A row of silicone air ribs has to be fixed to the stretch mesh of a glove's index finger, on the palm side, without a needle coming near the air. Design the piece between them, forty a year. The ribs' flat floors are up to 12.5 mm wide and stand 0.5 mm over the mesh. A toe 2.6 mm wide reaches down to the mesh at each end of the row, and the toes are 72.2 mm apart along the curve. From the rear toe, the finger's knuckle lies at 18.6 mm and its middle joint at 55.6 mm; at rest they bend 27° on a 45 mm radius and 26° on a 28 mm radius. Mesh and ribs both stretch as the finger straightens.

Silicone bonds well only to silicone, and mesh is best sewn, so the piece needs two natures. I cut it from elastic tape faced with soft silicone: thread holds in the tape, and the ribs bond to the facing. It is sewn on bare, with one zigzag seam along it, before the ribs arrive.

The ribbon fills the space between the toes, 72.2 mm long and 0.5 mm thick, so the toes hook over its ends and place the row. I make it 6 mm wide. That is room for one seam, and it leaves over 3 mm of each rib free on both sides to swell and fold. The tape's stretch runs along the finger, as the ribbon must lengthen with the mesh when the finger straightens. After cutting it is curved over a form to the finger's rest.

CAD program (FreeCAD, mm):

```python
"""Index rib base."""

import math
import FreeCAD as App
import Part
from FreeCAD import Vector

KNUCKLE_R, MIDDLE_R, END_R, RIB_PITCH = 45, 28, 25, 6.5

angles, lengths = (27, 26, 8), (37, 21, 27)
first_rib, ribs = -15, 11
middle, end = lengths[0], sum(lengths[:2])
bends = tuple(zip((0, middle, end), (KNUCKLE_R, MIDDLE_R, END_R), angles))
arcs = tuple((s - r * math.radians(angle) / 2, s + r * math.radians(angle) / 2, r) for s, r, angle in bends)


def along(place, s):
    """The place on a track at s: x along it."""
    done = 0
    for start, end, radius in arcs:
        if s > start:
            turn = math.degrees((min(s, end) - start) / radius)
            place = place * App.Placement(Vector(start - done, 0, radius), App.Rotation(Vector(0, 1, 0), -turn))
            place = place * App.Placement(Vector(0, 0, -radius), App.Rotation())
            done = min(s, end)
    return place * App.Placement(Vector(s - done, 0, 0), App.Rotation())


def lane(track_start, first, last, low, high, width):
    """A strip along a track from s = first to last, between two heights above it."""
    def point(s, z):
        return along(track_start, s).multVec(Vector(0, -width / 2, z))

    marks = [first, *(s for arc in arcs for s in arc[:2] if first + 0.01 < s < last - 0.01), last]
    edges = []
    for z in (low, high):
        for a, b in zip(marks, marks[1:]):
            p, middle, q = (point(s, z) for s in (a, (a + b) / 2, b))
            bent = any(start < (a + b) / 2 < end for start, end, _ in arcs)
            edges.append(Part.Arc(p, middle, q).toShape() if bent else Part.LineSegment(p, q).toShape())
    edges += [Part.LineSegment(point(s, low), point(s, high)).toShape() for s in (first, last)]
    return Part.Face(Part.Wire(Part.sortEdges(edges)[0])).extrude(Vector(0, width, 0))


FINGER_RIB = (4, 4.2)  # thickness, and how far in from the rim it is rounded
STOUT = 1.2  # by which the ribs at the ends and in the middle of a row are thicker
BASE_W, BASE_T, BASE_OVER = 6, 0.5, 0.4


def rib_at(k):
    return first_rib + k * RIB_PITCH


def row_span():
    """s of the two ends of a row's base."""
    reach = FINGER_RIB[0] / 2 + STOUT + BASE_OVER
    return rib_at(0) - reach, rib_at(ribs - 1) + reach


def row_place():
    """A row's own frame lies under its first rib."""
    return along(App.Placement(), rib_at(0))


base = lane(row_place().inverse(), *row_span(), 0, BASE_T, BASE_W)

result = base
Part.show(result)
```
